- Assembly guide on the rotor of a built-in servo motor. The rotor slides into the stator with its magnets live, and they must not snap against the teeth.
- Datum: front face of the magnet ring, the end that enters the stator first.
- Rotor: steel, 74 mm across for 21 mm ahead of the magnets, then a bearing, which starts into its seat 12 mm before the rotor is home.
- Magnets: 90 mm across. Stator: bore 92 mm, 70 mm long, with winding ends of 95 mm bore in front. Once home, the stator's teeth start 2 mm behind the datum.
- The part stays on for life, at 2,400 rpm and up to 100 °C, and must not come loose or disturb the motor.
- One per motor, 250 motors a year.

The ring has to touch the stator before the magnets can, and do no harm. Aluminium isn't drawn to magnets and is softer than the teeth. It is turned from 6061-T6 tube, bore and outside in one chucking so that they run true.

The outside is 91.5 mm, which leaves 0.25 mm all round in the 92 mm bore. When the ring rests on the teeth, the magnets are still 0.75 mm away. A taper of 1.2 mm over 2.5 mm leads it in.

It is 8 mm long and sits against the magnets, so it ends up 2 mm clear of the teeth. By the time it leaves them, the bearing is in its seat and keeps the magnets off.

The bore is 0.1 mm smaller than the rotor. At 130 °C the ring opens by about 0.19 mm and slips on. With both parts at 100 °C, aluminium's greater growth takes about 0.07 mm of the grip. The 0.03 mm left is no more than the tolerance of an H7 bore, so the ring goes on over a film of retaining compound rated for 150 °C, which holds it if the grip runs out.

The model, in CadQuery:

```python
"""Pilot ring. z = 0 is its tapered front face, 8 mm ahead of the datum; z points back to the magnets."""

import cadquery as cq

PILOT_RING_SHRINK = 0.1  # of the aluminium ring on the rotor tube; 0.03 of it is left with both at 100 C
STATOR_BORE = 92
PILOT_RING_D, PILOT_RING_L = STATOR_BORE - 0.5, 8  # slides through the stator ahead of the magnets and keeps them 0.75 off the teeth; it stands clear once home
ROTOR_STEP_D = 74

outer_r = PILOT_RING_D / 2
inner_r = (ROTOR_STEP_D - PILOT_RING_SHRINK) / 2

ring = (
    cq.Workplane("XZ")
    .polyline([
        (outer_r - 1.2, 0),
        (outer_r, 2.5),
        (outer_r, PILOT_RING_L - 0.5),
        (outer_r - 0.5, PILOT_RING_L),
        (inner_r + 0.5, PILOT_RING_L),
        (inner_r, PILOT_RING_L - 0.5),
        (inner_r, 0.3),
        (inner_r + 0.3, 0),
    ])
    .close()
    .revolve(360, (0, 0), (0, 1))
)

result = ring
```
